A gantry's column and beam meet at a right angle, and a sloping strut stiffens the corner against side forces from the carriage. The strut is welded between two steel pads. One is vertical on the column, 180 wide and 320 high; the other is level under the beam, 180 wide and 230 long. With the corner of the two pad faces as datum, the strut's axis meets the column pad 554 mm down and the beam pad 374 mm out. Both pads are bolted through rows 144 apart, whose M12 heads must stay reachable with a socket. The load along the strut is up to 34 kN, push or pull. Four struts a gantry make 160 a year.

The two points fix the axis: 668 mm long and leaning 34° from the vertical. A hollow section suits push and pull alike, and needs only two mitre cuts at the saw, one for the upright pad and one for the level pad.

I choose 100 x 150 x 6 in S235. The 100 mm lies across the pads, so the bolt rows at 72 from the middle stand 22 mm off the tube's wall and a socket fits. The 150 mm lies in the plane of the corner, where the strut may also be bent. Cut on the slant it covers 268 mm of the 320 pad and 181 mm of the 230 pad, which leaves room for the weld all round.

The section is about 28 cm², so 34 kN gives 12 N/mm² and changes the length by 0.04 mm. Stiffness is the point here, not strength.

The part in build123d (millimetres):

```python
"""Brace, drawn along its own axis: z = 0 is where the axis meets the column pad, z runs up to the beam pad, and y points away from the corner."""

import math
from build123d import *

BEAM_LOW = 2816
BRACE_W = 100
BRACE_D = 150
BRACE_WALL = 6
BRACE_ANGLE = 34
BRACE_Z = 2250
BRACE_PAD_T = 12
BRACE_L = (BEAM_LOW - BRACE_PAD_T - BRACE_Z) / math.cos(math.radians(BRACE_ANGLE))
BRACE_TUBE = (BRACE_W, BRACE_D, BRACE_WALL, BRACE_L, BRACE_ANGLE - 90, BRACE_ANGLE)


def tube(w, h, wall, length, start=0, end=0):
    """A hollow section along z from 0 to length; start and end tilt the cuts about x."""
    with BuildPart() as part:
        with BuildSketch(Plane.XY.offset(-h)):
            RectangleRounded(w, h, 1.5 * wall)
            RectangleRounded(w - 2 * wall, h - 2 * wall, 0.5 * wall, mode=Mode.SUBTRACT)
        extrude(amount=length + 2 * h)
        split(bisect_by=Plane(Rot(start, 0, 0)), keep=Keep.TOP)
        split(bisect_by=Plane(Pos(0, 0, length) * Rot(end, 0, 0)), keep=Keep.BOTTOM)
    return part.part


result = tube(*BRACE_TUBE)
```
